Two of these pieces form the sides of the wheel pocket in each support leg of a pallet stacker and hold the 20 mm pivot pin of a rocker with two wheels. With the pivot axis as datum, 21 mm above the leg's underside, the leg and its toe offer necks 76 mm wide that end 100 mm to either side, then shoulders at 127 mm where both are 100 mm wide and 50 mm high; the outer edges of the leg's shoulders are bevelled 10 × 10 mm for the welds; the rocker is 74 mm wide, and its plates have a 14 mm hole 26 mm from the pivot at the same height, by which its swing is to be stopped between 6 and 7°. Each piece takes 4.1 kN from the pin, which must not turn, and 1,200 are needed a year.

Between the 76 mm necks and the leg's 100 mm width there is room for 12 mm of plate, which leaves the rocker 1 mm a side. The toe carries nothing, so the plate works as a cantilever from its weld at the leg's shoulder: 4.1 kN × 127 mm / 5,000 mm³ = 104 MPa. The weld fills a groove 10 mm deep and has 4,170 mm³, which makes 125 MPa, about a third of S355's yield strength. The pin bears on its hole with 17 MPa.

The plate is a laser-cut rectangle, 254 × 50 mm, that fills the space between the shoulders and is welded there. The 20 mm hole is reamed through both plates after welding, because heat would pull separately finished holes out of line.

A countersunk M8 thread 26 mm from the pivot takes the stop screw. In the rocker's 14 mm hole it has 3 mm each way, which gives 6.6°. The screw comes out from the side, so the rocker can drop out once the pin is drawn too. An M6 thread from the top edge down to the pivot takes a set screw that keeps the pin from turning.

CAD program (build123d, mm):

```python
"""Leg cheek. The origin is the middle of its underside, 21 mm below the pivot axis; x points out of the leg. LEG_Z and PIVOT_Z are heights above the floor."""

from build123d import *

UP = (0, 0, 1)
DOWN = (0, 0, -1)
NEAR = (1, 0, 0)
FAR = (-1, 0, 0)
CUT = Mode.SUBTRACT
CLEAR = {3: 3.4, 4: 4.5, 5: 5.5, 6: 6.6, 8: 9, 10: 11, 12: 13.5, 16: 17.5}
LEG_Z = 25
LEG_H = 50
LEG_TOP = LEG_Z + LEG_H
CHEEK_L = 254
CHEEK_T = 12
PIVOT_Z = 46
PIN_D = 20
ROCKER_STOP_Y = 26
ROCKER_STOP_D = 8


def at(x=0, y=0, z=0, way=UP, turn=0):
    """A place whose z points along way."""
    return Plane((x, y, z), x_dir=(0, 1, 0) if abs(way[0]) > 0.5 else (1, 0, 0), z_dir=way).location * Rot(0, 0, turn)


def block(x0, x1, y0, y1, z0, z1, mode=Mode.ADD):
    with Locations(((x0 + x1) / 2, (y0 + y1) / 2, (z0 + z1) / 2)):
        Box(abs(x1 - x0), abs(y1 - y0), abs(z1 - z0), mode=mode)


def rods(points, way, d, length, mode=Mode.ADD):
    with Locations(*(at(*p, way) for p in points)):
        Cylinder(d / 2, length, align=(Align.CENTER, Align.CENTER, Align.MIN), mode=mode)


def holes(points, way, d, depth):
    rods(points, way, d, depth, CUT)


def countersinks(points, way, d, depth, tapped=False):
    """For ISO 10642 heads."""
    bore = d if tapped else CLEAR[d]
    holes(points, way, bore, depth)
    with Locations(*(at(*p, way) for p in points)):
        Cone(1.12 * d, bore / 2, 1.12 * d - bore / 2, align=(Align.CENTER, Align.CENTER, Align.MIN), mode=CUT)


with BuildPart() as part:
    block(-CHEEK_T / 2, CHEEK_T / 2, -CHEEK_L / 2, CHEEK_L / 2, 0, LEG_H)
    holes([(-CHEEK_T / 2, 0, PIVOT_Z - LEG_Z)], NEAR, PIN_D, CHEEK_T)
    countersinks([(CHEEK_T / 2, ROCKER_STOP_Y, PIVOT_Z - LEG_Z)], FAR, ROCKER_STOP_D, CHEEK_T, tapped=True)  # the rocker's stop screw
    holes([(0, 0, LEG_H)], DOWN, 6, LEG_TOP - PIVOT_Z)  # a set screw keeps the pivot from turning

result = part.part
```
